Please design the end fitting for the levelling rods of a robot arm. Datum: the pin's axis, and the rod's mid-plane across it; positions along the pin are in mm.

The rod is a 38 × 5 steel tube whose end lies 60 mm from the pin's axis; it will be welded in. Two taper roller bearings, 55 mm outside and 17 wide, sit from −16 to +1 and from +5 to +22, with the backs of their outer rings facing each other. Their cages need a 49 mm bore between the rings. A 55 × 7 mm lip seal sits from −24 to −17. At +25 a cap closes the bore with a 54.9 mm spigot and three M5 screws on a 68 mm circle. The casting that carries the pin begins at −27.

The load is 14 kN along the rod, either way. 3,200 a year.

The fitting must be welded to a steel tube and have a ring, a neck and a flare between them. Cast steel does all this; ductile iron would not weld reliably.

The ring is 94 mm across and 50 mm wide, which leaves 2 mm to the neighbouring casting. Both sides are bored to the bearings' 55 mm, and the seal shares one of these bores. Between them stands a 4 mm rib, from +1 to +5, that backs both outer rings. It is opened to 49 mm for the cages.

The neck ends 80 mm from the pin with a 38.2 mm socket, 20 mm deep, which guides the tube for welding. At the socket's floor it is about 46 mm across, so the thinnest ring has about 500 mm² and carries 14 kN at 28 MPa. Toward the eye the neck widens, so the pull spreads into the ring.

The part in CadQuery (millimetres):

```python
"""Rod eye."""

import cadquery as cq

DRAFT, STOCK, LEAD_IN = 2, 3, 0.8  # castings: draft, machining stock, chamfer at the mouth of a seat
PRESS = 0.04
ROD_D = 38
EYE_R, EYE_HALF, EYE_NECK, EYE_SOCKET, EYE_PCD = 47, 25, 80, 20, 68
EYE_Z, EYE_RIB = 27, (28, 32)  # from the face that carries the pin: middle of the eye, and the rib between its bearings
TAPERS = {"32006": (30, 55, 17)}
CAGE_ROOM = {"32006": (49, 5)}  # bore and depth behind a cup, for the cage
PITCH = {5: 0.8}


def tight(d):
    """The seat for a pressed ring."""
    return d - PRESS


def tapped(size, thread):
    """The metal that a tapped hole takes away, down from the origin."""
    pitch = PITCH[size]
    r, depth = (size - pitch) / 2, thread + 2 * pitch
    return (
        cq.Workplane("XZ")
        .polyline([(0, -depth - 0.6 * r), (r, -depth), (r, -thread), (size / 2, -thread), (size / 2, 1), (0, 1)])
        .close()
        .revolve(360, (0, 0, 0), (0, 1, 0))
    )


def rod_eye_skin():
    eye = (
        cq.Workplane("XY")
        .circle(EYE_R)
        .extrude(EYE_HALF, taper=DRAFT)
        .faces(">Z")
        .edges()
        .fillet(4)
    )
    eye = eye.union(eye.mirror("XY"))
    shank = (
        cq.Workplane("XY")
        .polyline([(30, 0), (30, 22), (EYE_NECK - 1, 23.5), (EYE_NECK, 20), (EYE_NECK + 1, 0)])
        .close()
        .revolve(360, (0, 0, 0), (1, 0, 0))
        .rotate((0, 0, 0), (1, 0, 0), 45)
    )
    # the neck flares into the eye
    sections = [
        cq.Wire.makeEllipse(wide, high, cq.Vector(x, 0, 0), cq.Vector(1, 0, 0), cq.Vector(0, 1, 0))
        for x, wide, high in ((28, 37, 21), (44, 27.5, 21.5), (66, 22.5, 22))
    ]
    neck = cq.Workplane(obj=cq.Solid.makeLoft(sections))
    return eye.union(shank).union(neck)


# bearing seats from both faces, with the rib and the cage room between them
cup_r = tight(TAPERS["32006"][1]) / 2
cage_r = CAGE_ROOM["32006"][0] / 2
rib_low, rib_high = (z - EYE_Z for z in EYE_RIB)
taper_bore = (
    cq.Workplane("XZ")
    .polyline([
        (0, -EYE_HALF - STOCK),
        (cup_r + LEAD_IN, -EYE_HALF - STOCK),
        (cup_r + LEAD_IN, -EYE_HALF),
        (cup_r, -EYE_HALF + LEAD_IN),
        (cup_r, rib_low),
        (cage_r, rib_low),
        (cage_r, rib_high),
        (cup_r, rib_high),
        (cup_r, EYE_HALF - LEAD_IN),
        (cup_r + LEAD_IN, EYE_HALF),
        (cup_r + LEAD_IN, EYE_HALF + STOCK),
        (0, EYE_HALF + STOCK),
    ])
    .close()
    .revolve(360, (0, 0, 0), (0, 1, 0))
)

socket_r = (ROD_D + 0.2) / 2
rod_socket = (
    cq.Workplane("XY")
    .polyline([
        (EYE_NECK - EYE_SOCKET, 0),
        (EYE_NECK - EYE_SOCKET, socket_r),
        (EYE_NECK - LEAD_IN, socket_r),
        (EYE_NECK, socket_r + LEAD_IN),
        (EYE_NECK + STOCK, socket_r + LEAD_IN),
        (EYE_NECK + STOCK, 0),
    ])
    .close()
    .revolve(360, (0, 0, 0), (1, 0, 0))
)

drilling = tapped(5, 11).val()
holes = (
    cq.Workplane("XY", origin=(0, 0, EYE_HALF))
    .polarArray(EYE_PCD / 2, 60, 360, 3)
    .eachpoint(lambda loc: drilling.moved(loc), useLocalCoordinates=True)
)

result = rod_eye_skin().cut(taper_bore).cut(rod_socket).cut(holes)
```
